A shield is needed in front of the air valves of a hand-guided gripper, so that hands and swinging hoses don't catch the fittings while the operator can still read the pressure gauge. It fixes to the ends of two posts with M5 threads, 80 mm apart and level. From the midpoint between the posts, the valve, regulator, gauge and flow controls to be covered reach 66 mm left, 132 mm right, 6 mm down and 174 mm up; a check valve above them and a pressure switch to their left may stand out past the edge. The gauge's front lies 4 mm behind the posts' ends. It sees light knocks only, indoors, with some oil mist; 40 a year.

The gauge has to show through, and the sheet will be knocked, so I take clear polycarbonate, 3 mm thick, which dents where acrylic would crack. It is milled flat from sheet and needs no bends, because the posts already hold it clear of the gauge.

The outline is 222 × 210 mm: 73 mm to the left of the posts' midpoint, 149 mm to the right, 21 mm below and 189 mm above. That covers the valve, regulator, gauge and flow controls with 7 mm or more at each edge. Corners are rounded to 12 mm, since the upper ones stand free. Two 5.5 mm holes take the screws.

Held only near its lower edge, it is soft at the top: 10 N there bends it about 20 mm. It is a shield, not a handhold.

The model, in build123d:

```python
"""Guard. Seen from the front, x points right and y up; the origin is on the lower edge of the back face, 21 mm below the posts' midpoint.
The Z values are heights in the whole gripper, where the posts stand at 599."""

from build123d import *

CLEAR = {3: 3.4, 4: 4.5, 5: 5.5, 6: 6.6, 8: 9, 10: 11}  # clearance holes
GUARD_X0 = -73
GUARD_X1 = 149
GUARD_Z0 = 578
GUARD_Z1 = 788
GUARD_T = 3
GUARD_POSTS = [(-40, 599), (40, 599)]
CUT = Mode.SUBTRACT

with BuildPart() as guard:
    with BuildSketch():
        with Locations((GUARD_X0, 0)):
            RectangleRounded(GUARD_X1 - GUARD_X0, GUARD_Z1 - GUARD_Z0, 12, align=Align.MIN)
        with Locations(*[(x, z - GUARD_Z0) for x, z in GUARD_POSTS]):
            Circle(CLEAR[5] / 2, mode=CUT)
    extrude(amount=GUARD_T)

result = guard.part
```
